A sprung wheel arm on a heavy vehicle swings about a fixed 30 mm pin. We need the hub that joins the arm to its two bushes.

Measure from the hub's middle, along the pin:
- The arm is a 30 mm steel plate, centred on the hub, which passes through it and is welded to it from both sides.
- The brackets that hold the pin have their inner faces at ±100.5 mm.
- Each bush is of self-lubricating bronze, 36 mm outside, with 36 mm of its length in the hub and a flange 48 mm across and 4 thick outside it. It is pressed in. Leave about 0.5 mm between each flange and its bracket.

The wheel overhangs the arm, so the bushes are loaded in opposite directions, up to 27 kN each, centred 80 mm from the middle. Swing is a few degrees. Floor grit and water reach it. 48 a year.

This is a short, thick beam, loaded at both ends and held in the middle. Each bush bends it with 27 kN × 65 mm = 1,755 N m at the plate's face. A tube 60 mm outside and 34 inside has a section modulus of 19,000 mm³, so the stress is 92 MPa. That leaves room for jolts and for the weld.

I turn it from S355 tube, which welds to the plate without special care. The bore clears the pin by 2 mm all round.

Length is 192 mm: the brackets' 201, less two 4 mm flanges and 0.5 mm of play at each end. Each end has a 36 mm seat, 38 deep. The bush's 36 mm stop 2 short of the bottom, so its flange always seats first. A 0.5 mm chamfer starts the press fit. The seats begin 58 mm from the middle, 43 mm clear of the plate, so the weld hardly shrinks them. It can still tilt one end of the tube against the other, and both bushes share one pin. So I turn the seats to 35 mm at first, and bore both to the 36 mm drawn here in one clamping, once the arm is welded.

The model, in FreeCAD:

```python
"""Pivot tube."""

import FreeCAD as App
import Part
from FreeCAD import Vector

PIVOT_HALF = 100
PIVOT_BUSH = (36, 40)
PIVOT_TUBE = (60, 34)


def turned(profile):
    """Revolves a profile of (diameter, z) about z."""
    points = [Vector(d / 2, 0, z) for d, z in profile]
    face = Part.Face(Part.makePolygon(points + points[:1]))
    return face.revolve(Vector(0, 0, 0), Vector(0, 0, 1), 360)


def make_pivot_tube():
    half, (d, bore), (seat, length) = PIVOT_HALF - 4, PIVOT_TUBE, PIVOT_BUSH
    end = [(d, half), (seat + 1, half), (seat, half - 0.5), (seat, half - length + 2), (bore, half - length + 2)]
    return turned(end + [(size, -z) for size, z in end[::-1]])


result = make_pivot_tube()
Part.show(result)
```
